Please design the last gear of a small track drive. It turns the output shaft with 0.38 N m rated and 0.6 N m peak, at up to 67 rpm, in grease.

Measure z along the shaft from the belt's middle, in mm.

- Pinion: acetal, 11 teeth, module 0.7, 20 degrees, profile shift +0.4, face from z 15.5 to 23.5, centres 14.7 apart. It is the drive's weakest part, so give it all the face you can.
- Shaft: 5.96 across, with one flat 2.0 from its axis from z 16.3 to the end at 22.8. The flat's end forms a shoulder.
- A bush boss, 13.5 across, stands round the shaft up to z 16.
- The case leaves a radius of 11.6, from z 11.8.
- A worm wheel overlaps the gear from z 23.5 up.

The ratio is 31:11. Two per robot make 120,000 a year.

The flat decides the material. At 0.6 N m its edge sees about 57 MPa over a 6.5 mm hub, which would make a plastic gear creep loose. Steel bears it easily. At 120,000 a year, metal injection moulding gives teeth, flat and recesses in one shot, with no hobbing.

The gear has 31 teeth with a shift of -0.4, which matches the pinion's and keeps the centres at 14.7 mm. The teeth are thinned by 0.05 mm for backlash.

The hub runs from z 16.3 to 22.8, but the rim is 7.5 mm wide and reaches down to 15.3, round the bush's boss. So 7.3 mm of the pinion's face works, where a rim as short as the hub would use 6.5. The top stays 0.7 mm below the worm wheel.

Recesses 2 mm deep on both sides leave a web of 2.5 mm, which keeps the sections even for sintering. The bore has 0.05 mm of play all round at its middle, and 0.08 mm at its ends through the draft of the core pins, for retaining compound.

CAD program (build123d, mm):

```python
"""Output gear."""

import math
from build123d import *

DRAFT = 1
LEAST_DRAFT = 0.6
CUT = Mode.SUBTRACT
SIDES = (-1, 1)
SHAFT_FLAT = 2
LARGE_BUSH = (6, 10, 6)
JOURNAL_PLAY = 0.04
LARGE_JOURNAL = LARGE_BUSH[0] - JOURNAL_PLAY
SPUR_M = 0.7
GEAR_TEETH = 31
SHIFT = 0.4
GEAR_PLAY = 0.05
BACKLASH = 0.05
GEAR_Z = (16.3, 22.8)
GEAR_FACE, GEAR_RIM_R = 7.5, 7.7  # the output gear's rim is wider than its hub, and overhangs the bush's boss


def polar(r, angle, about=(0, 0)):
    return about[0] + r * math.cos(math.radians(angle)), about[1] + r * math.sin(math.radians(angle))


def rect(x0, x1, y0, y1, r=0):
    return [(x0, y0, r), (x1, y0, r), (x1, y1, r), (x0, y1, r)]


def outline(corners, inset=0, z=0):
    """A closed outline through corners (x, y, radius), drawn in by inset."""
    points = [Vector(x, y, z) for x, y, _ in corners]
    sense = math.copysign(1, sum(a.cross(b).Z for a, b in zip(points, points[1:] + points[:1])))
    bends = []
    for k, (point, (_, _, r)) in enumerate(zip(points, corners)):
        come, go = (point - points[k - 1]).normalized(), (points[(k + 1) % len(points)] - point).normalized()
        point += Vector(-come.Y - go.Y, come.X + go.X) * sense * inset / (1 + come.dot(go))
        turn = math.atan2(come.cross(go).Z, come.dot(go))
        r = max(r - inset * sense * math.copysign(1, turn), 0.2) if r else 0
        reach = r * math.tan(abs(turn) / 2)
        bends.append((point - come * reach, point + (go - come).normalized() * (r / math.cos(turn / 2) - r), point + go * reach, r))
    edges = []
    for (start, middle, end, r), following in zip(bends, bends[1:] + bends[:1]):
        edges += [Edge.make_three_point_arc(start, middle, end)] if r else []
        edges += [Edge.make_line(end, following[0])] if (following[0] - end).length > 1e-6 else []
    return Wire(edges)


def lean(height, draft):
    return abs(height) * math.tan(math.radians(draft))


class Prism(BasePartObject):
    """An outline extruded from z0 to z1. It narrows toward z1 by the draft."""

    def __init__(self, corners, z0, z1, draft=DRAFT, inset=0, mode=Mode.ADD):
        foot = outline(corners, inset, z0)
        solid = Solid.make_loft([foot, outline(corners, inset + lean(z1 - z0, draft), z1)], ruled=True) if draft else Solid.extrude(Face(foot), (0, 0, z1 - z0))
        super().__init__(solid, mode=mode)


class Post(BasePartObject):
    """A boss, pin or cored hole from its root z0 to its tip z1, where it is d across."""

    def __init__(self, d, z0, z1, draft=LEAST_DRAFT, mode=Mode.ADD):
        root = Plane((0, 0, z0), x_dir=(1, 0, 0), z_dir=(0, 0, z1 - z0))
        solid = Solid.make_cone(d / 2 + lean(z1 - z0, draft), d / 2, abs(z1 - z0), root) if draft else Solid.make_cylinder(d / 2, abs(z1 - z0), root)
        super().__init__(solid, mode=mode)


class Turned(BasePartObject):
    """A profile of (r, z) revolved about z. A third number rounds that corner."""

    def __init__(self, profile, mode=Mode.ADD):
        section = Face(Wire.make_polygon([(r, 0, z) for r, z, *_ in profile]))
        for r, z, radius in (corner for corner in profile if len(corner) == 3):
            section = section.fillet_2d(radius, section.vertices().sort_by_distance((r, 0, z))[:1])
        super().__init__(Solid.revolve(section, 360, Axis.Z), mode=mode)


def cored_bore(d, z0, z1, flat=0):
    """The bore of two drafted core pins that meet in its middle, where it is d across. Its flat lies toward +y."""
    middle = (z0 + z1) / 2
    with BuildPart() as pins:
        for end in (z0, z1):
            Post(d, end, middle)
        for end in (z0, z1) if flat else ():
            Prism(rect(-d, d, flat, d), middle, end, LEAST_DRAFT, mode=CUT)
    return pins.part


def gear_outline(module, teeth, shift=0, foot=0, round_roots=False):
    """Involute teeth of 20 degrees, each flared by foot at its root or joined to the next by one arc; the first points along +x."""
    pitch, pressure = module * teeth / 2, math.radians(20)
    base, tip, root = pitch * math.cos(pressure), pitch + module * (1 + shift), pitch - module * (1.25 - shift)
    involute = lambda a: math.tan(a) - a
    thick = module * (math.pi / 2 + 2 * shift * math.tan(pressure)) - BACKLASH
    half = lambda r: math.degrees(thick / (2 * pitch) + involute(pressure) - involute(math.acos(min(base / r, 1))))
    start, step, edges, toe = max(base, root + foot), 360 / teeth, [], half(root) + math.degrees(foot / root)
    for k in range(teeth):
        flank = lambda s: [polar(r, k * step + s * half(r)) for r in (start, (start + tip) / 2, tip)]
        edges += [Edge.make_three_point_arc(*flank(s)) for s in SIDES] + [Edge.make_line(flank(-1)[2], flank(1)[2])]
        if round_roots:
            edges.append(Edge.make_three_point_arc(flank(1)[0], polar(root, (k + 0.5) * step), polar(start, (k + 1) * step - half(start))))
        else:
            edges += [Edge.make_line(flank(s)[0], polar(root, k * step + s * toe)) for s in SIDES if start > root]
            edges.append(Edge.make_line(polar(root, k * step + toe), polar(root, (k + 1) * step - toe)))
    return Face(Wire(edges))


low, high = GEAR_Z
with BuildPart() as gear:
    extrude(gear_outline(SPUR_M, GEAR_TEETH, -SHIFT).rotate(Axis.Z, 90).translate((0, 0, high)), GEAR_FACE, dir=(0, 0, -1))
    Post(2 * GEAR_RIM_R, high - GEAR_FACE, low, mode=CUT)
    for face, web in ((low, low + 2), (high, high - 2)):
        Turned([(5, face), (GEAR_RIM_R, face), (GEAR_RIM_R - 0.1, web), (5.1, web)], CUT)
    add(cored_bore(LARGE_JOURNAL + 2 * GEAR_PLAY, low, high, SHAFT_FLAT + GEAR_PLAY), mode=CUT)

result = gear.part
```
